On a ring-shaped transformer, the terminal block stops the outer insulation from covering one sector. This part insulates that sector and gives the block its bed.

- Beneath it: a film-covered ring, 68.9 mm outside and 34.2 mm in the bore.
- On it: a block with a concave back of 34.7 mm radius, bedded in epoxy. Its feet reach 19 mm to each side of the sector's middle.
- Two 6 mm bands pass over the feet and through the bore, centred 27° each side of the middle, each under 50 N of tension.
- Two 2 mm leads come out within 3 mm sideways and 4.2 mm up or down of the middle.
- At least 33 mm of bore must remain.
- It helps to withstand 3 kV for one minute between winding and bore.

The feet end 33° from the middle and the bands at about 32°, so the wrap covers 70° and everything that presses on the ring's outer wall lands on it.

It is PVC tape, 0.13 mm thick, wound through the bore in half-lapped turns. Two plies build 0.26 mm outside, which brings the ring to the 34.7 mm radius of the block's back. In the bore the laps crowd to about 0.5 mm and leave 33.2 mm. There this tape is the outermost insulation, so it runs right round the section and not only under the block.

A 9 x 10 mm opening with 1 mm corners lets the leads out. The tape is soft, which spreads the pressure of the bands, but its adhesive is no anchor for the block; the bands do that work.

The part in build123d (millimetres):

```python
"""Seat wrap. The black tape of the sector on which the block sits."""

from build123d import *

core_id = 39
core_od = 64.5
core_h = 39
cup_wall = 0.8
cup_edge = 1.3
cup_play = 0.4
winding_t = 0.8
mean_r, core_build = (core_od + core_id) / 4, (core_od - core_id) / 2
cup_w, cup_h = core_build + 2 * (cup_play + cup_wall), core_h + 2 * cup_wall  # over both cups
winding_r, bore_r = mean_r + cup_w / 2 + winding_t, mean_r - cup_w / 2 - winding_t
winding_top = cup_h / 2 + winding_t
crowding = winding_r / bore_r
film_ply = 0.05
pvc_ply = 0.13
film_t = 4 * film_ply  # polyester, twice round, half lapped
seat_t, seat_arc = 2 * pvc_ply, 70  # PVC under the block, half lapped
lead_slot_l, lead_slot_h, lead_slot_r = 9, 10, 1


def ring(lapped=0, plain=0, crown=0, arc=360):
    """The wound ring under a build of lapped tape and of plain turns, its outer wall crowned; a part of it has its middle toward -x."""
    outer, inner, corner = plain + lapped, plain + lapped * crowding, cup_edge + winding_t
    wall_r = winding_r + outer + crown / 3
    with BuildPart() as body:
        with BuildSketch(Plane.XZ.rotated((0, 0, 180 - arc / 2))) as section:
            with BuildLine():
                rest = Polyline((wall_r, winding_top + outer), (bore_r - inner, winding_top + inner),
                                (bore_r - inner, -winding_top - inner), (wall_r, -winding_top - outer))
                if crown:
                    ThreePointArc(rest @ 1, (winding_r + outer + crown, 0), rest @ 0)
                else:
                    Line(rest @ 1, rest @ 0)
            make_face()
            fillet(section.vertices().group_by(Axis.X)[0], corner + inner)
            fillet(section.vertices().group_by(Axis.X)[-1], corner + outer)
        revolve(axis=Axis.Z, revolution_arc=arc)
    return body.part


def lead_slot():
    """The way out for the winding's two ends, under the block."""
    with BuildPart() as slot:
        with BuildSketch(Plane.YZ.offset(-mean_r)):
            RectangleRounded(lead_slot_l, lead_slot_h, lead_slot_r)
        extrude(amount=-core_build)
    return slot.part


with BuildPart() as wrap:
    add(ring(film_t + seat_t, arc=seat_arc))
    add([ring(film_t), lead_slot()], mode=Mode.SUBTRACT)

result = wrap.part
```
